This is the spindle of a small fan that runs for five years at 8,000 rpm. Measured from its hub end, a plastic hub is moulded round the first 4.9 mm and, if a bearing sticks, twists it with up to 0.017 Nm. Two ball bearings of 3 mm bore and 4 mm width sit at 8.9 to 12.9 mm and 27.4 to 31.4 mm; the spindle is passed through them from the hub side, and their inner rings must be free to slide under a 3 N spring. A DIN 6799 clip, size 2.3 and 0.6 mm thick, bears on the far bearing and keeps the rotor in. A label closes the space at 34.2 mm. We need 200,000 a year.

Bearing rings that slide on the spindle would fret a soft surface, so I choose stainless 420, turned, hardened and then ground on the journal. The journal is 2.99 mm, 0.01 mm under the bearings' bore, which lets the spring take up the play.

The hub end is 3.2 mm in diameter for 3.5 mm, to be knurled against turning in the plastic. Being larger than the bearings' bore, it has to be at the end that enters last. Next to it a neck of 2.6 mm, 0.8 mm wide, fills with plastic and locks the spindle lengthwise; it also gives the grinding wheel room to run out.

The clip's groove is 2.3 mm in diameter and runs from 31.3 to 32 mm, so its outer wall holds the clip against the bearing. With 1 mm left beyond the groove the length is 33 mm, which stays 1.2 mm short of the label.

CAD program (CadQuery, mm):

```python
"""Shaft."""

import cadquery as cq

BEARING_BORE = 3
SHAFT_D = BEARING_BORE - 0.01
TUBE_Z = 12.5
TUBE_L = 22.5
TUBE_END = TUBE_Z + TUBE_L
SHAFT_Z, SHAFT_L, KNURL_D, KNURL_L, NECK_D, NECK_W = 3.6, 33, 3.2, 3.5, 2.6, 0.8
GROOVE_D, GROOVE_W, CLIP_T, CHAMFER = 2.3, 0.7, 0.6, 0.3  # DIN 6799 size 2.3
GROOVE_END = TUBE_END + CLIP_T - SHAFT_Z

r, knurl, neck = SHAFT_D / 2, KNURL_D / 2, KNURL_L + NECK_W

result = (
    cq.Workplane("XZ")
    .polyline([
        (0, 0), (knurl - CHAMFER, 0), (knurl, CHAMFER), (knurl, KNURL_L),
        (NECK_D / 2, KNURL_L), (NECK_D / 2, neck), (r, neck),
        (r, GROOVE_END - GROOVE_W), (GROOVE_D / 2, GROOVE_END - GROOVE_W),
        (GROOVE_D / 2, GROOVE_END), (r, GROOVE_END),
        (r, SHAFT_L - CHAMFER), (r - CHAMFER, SHAFT_L), (0, SHAFT_L),
    ])
    .close()
    .revolve(360, (0, 0, 0), (0, 1, 0))
)
```
